- This spring makes the shoulders and elbows of a toy robot click and hold their pose. One piece must serve both joints.
- Datum: the joint's axis. The spring's ends lie in two pockets, whose mouths are 23.6 mm apart along that axis and whose roofs take its push.
- Shoulder: wheel of 24 pointed teeth, tip radius 8.8 mm, root 7.95; pocket roofs at 10.85 mm.
- Elbow: 20 teeth, tip radius 7.2 mm, root 6.35; pocket roofs at 9.25 mm. The toothed rib under the spring is 6.2 mm wide.
- End pockets: 26.2 mm apart overall, 1.35 mm high, and 5 mm deep in each of two shell halves that close over the spring.
- To hold: 24 mN·m at the shoulder and 13 at the elbow, at least threefold, yet a child must be able to turn the joint.
- Runs dry against plastic teeth; 400,000 a year.

A plastic leaf can carry its own tooth, which a steel strip would need as an extra bend or part. Acetal springs well and slides dry on plastic, so the leaf is one flat moulding, 26 × 9.8 × 1.1 mm.

A ridge 1.9 mm high stands under its middle. The pocket roofs lie 2.05 mm outside the teeth's tips at both joints, which leaves 0.95 mm under the leaf, so each tooth lifts the ridge by about 1 mm. As a beam on two supports the leaf answers with 48EI/L³, about 9 to 10 N. On flanks of some 38°, with friction, that gives about 90 mN·m at the shoulder and 70 at the elbow, well over three times the need.

Bending stress at full lift is 10 × 23.6 / 4 / 1.98 = 30 MPa, which acetal stands repeatedly.

The ridge is 5.8 mm long at its root and so stays on the elbow's 6.2 mm rib. Its sides slope by 25°, and it rides over the teeth in both directions.

The leaf is 9.8 mm wide, which leaves 0.2 mm of play across its width. The two shells' pockets are together just 10 mm deep, so a 10 mm leaf would have none, and one moulded slightly wide would hold the shells apart. The play costs only 2% of the force.

CAD program (CadQuery, mm):

```python
"""Detent leaf.

The origin is the middle of the leaf's underside, not the joint's axis: X runs along that axis and Z away from it.
With the leaf against the pocket roofs, Z = 0 lies 9.75 mm from the axis at the shoulder and 8.15 mm at the elbow.
"""

import cadquery as cq

LEAF_LONG = 26
LEAF_WIDE = 9.8  # the two pockets are together 10 deep
LEAF_THICK = 1.1
RIDGE_HIGH = 1.9
RIDGE_LONG = 4

leaf = cq.Workplane("XY").rect(LEAF_LONG, LEAF_WIDE).extrude(LEAF_THICK).edges("|Z").fillet(0.5)
ridge = cq.Workplane("YX").rect(2 * 1.1, RIDGE_LONG + 2 * 0.9).extrude(RIDGE_HIGH, taper=25)

result = leaf.union(ridge)
```
